In an underwater claw, a turning screw moves a bronze nut. This part makes the nut pull and push a tube that works the jaws.

Datum: the screw's axis z, toward the jaws, with the claw shut.

- Nut: flange 22 across with two flats 13 apart, from z 81.5 to 85; barrel 10.2, back to z 75.
- Tube: 12.7 outside, butts on the nut at z 85, with 4.1 mm holes in its wall at z 89.5, at 45° and 225° from +x.
- Cover: closes the part's front at z 96 and has lugs 3 long with the nut flange's outline.
- Magnet: 6 × 4, facing +x at z 77, outer face 12.6 from the axis.
- Coupling: ends at z 69.5; the part backs up 1.5 past shut.
- Fork: prongs at x ±21.5.
- Force 340 N either way, torque 0.4 N m. Sandy water.
- 40 a year.

Gripping is the hard direction, because the nut then pulls this part and this part pulls the tube. So the nut's flange bears on a solid rear wall, 9.5 thick, at about 2 MPa. In opening, the nut pushes straight on the tube's end.

The body is 26 across, from z 72 to 96, and stays 1 mm off the coupling at full overtravel. Its pocket copies the flange with 0.15 play, so the flats take the torque.

I turn the flats toward 45° and 225°. That leaves 4 mm of nylon there for M4 inserts, whose screws stand in the tube's holes. Each carries 170 N, on average 8.5 MPa round the insert. But the tube's wall takes hold 3 mm inside the insert's middle, and with the insert alone this lever would raise the pressure at its inner end to 8.5 × (1 + 6 × 3/4) = 47 MPa, about where PA12 yields. So the screw heads must be drawn down onto their seats: half the ring of nylon under a head, 15 mm² at 2.1 mm from the screw's axis, then takes the 510 N mm at 16 MPa. Small bosses shroud the screw heads out to 13.8 radius.

The magnet is glued into a side pocket. A flatted blind pocket would be awkward to mill, but prints in PA12 as drawn.

The part in CadQuery (millimetres):

```python
"""Nut holder."""

import math

import cadquery as cq

PRINTED_SLIP = 0.3
EDGE = 0.5
NUT_FLANGE = 22
NUT_FLATS = 13
NUT_FLANGE_T = 3.5
NUT_BARREL = 10.2
HOLDER_D, HOLDER_Z, HOLDER_ANGLE, HOLDER_SCREW_Z, HOLDER_SEAT, HOLDER_BOSS = 26, (72, 96), 45, 89.5, 10.7, (11, 13.8)
PUSH_Z = (85, 289)
MAGNET_D, MAGNET_L, HOME_MAGNET_X, HOME_MAGNET_Z = 6, 4, 12.6, 77
PAN = {2.2: (4.2, 1.8), 3: (5.6, 2.4), 4: (8, 3.1)}


def radial(r, angle, z):
    x, y = math.cos(math.radians(angle)), math.sin(math.radians(angle))
    return cq.Workplane(cq.Plane(origin=(r * x, r * y, z), xDir=(0, 0, -1), normal=(x, y, 0)))


def lead_in(d, z, size=EDGE):
    """Chamfers the mouth of a bore."""
    return cq.Workplane(obj=cq.Solid.makeCone(d / 2, d / 2 + size, size, pnt=cq.Vector(0, 0, z - size)))


def insert_hole(m, length, at):
    return at.circle((m + 1) / 2).extrude(-length - 1, combine=False)


def nut_flange(z0, z1, grow=0):
    flats = (
        cq.Workplane("XY", origin=(0, 0, z0))
        .rect(NUT_FLATS + 2 * grow, 2 * NUT_FLANGE)
        .extrude(z1 - z0)
        .rotate((0, 0, 0), (0, 0, 1), HOLDER_ANGLE)
    )
    return cq.Workplane("XY", origin=(0, 0, z0)).circle(NUT_FLANGE / 2 + grow).extrude(z1 - z0).intersect(flats)


def holder_seats(r):
    return [radial(r, HOLDER_ANGLE + turn, HOLDER_SCREW_Z) for turn in (0, 180)]


def make_nut_holder():
    """The nut's flange pulls on the solid rear wall to grip, and pushes on the tube's end to open."""
    rear, front = HOLDER_Z
    seat = PUSH_Z[0] - NUT_FLANGE_T
    bore = NUT_BARREL + PRINTED_SLIP

    holder = (
        cq.Workplane("XY", origin=(0, 0, rear))
        .circle(HOLDER_D / 2)
        .extrude(front - rear)
        .faces(">Z")
        .edges()
        .chamfer(1)
    )
    for boss in holder_seats(0):
        holder = holder.union(boss.circle(HOLDER_BOSS[0] / 2).extrude(HOLDER_BOSS[1]))

    holder = (
        holder.cut(nut_flange(seat, front, PRINTED_SLIP / 2))
        .cut(cq.Workplane("XY", origin=(0, 0, rear)).circle(bore / 2).extrude(front - rear))
        .cut(lead_in(bore, seat))
    )

    for screw in holder_seats(HOLDER_SEAT):
        head = screw.circle((PAN[4][0] + 0.5) / 2).extrude(HOLDER_D / 2, combine=False)
        holder = holder.cut(insert_hole(4, 4, screw)).cut(head)

    magnet = (
        radial(HOME_MAGNET_X - MAGNET_L, 0, HOME_MAGNET_Z)
        .circle((MAGNET_D + PRINTED_SLIP) / 2)
        .extrude(2 * MAGNET_L)
    )
    return holder.cut(magnet)


result = make_nut_holder()
```
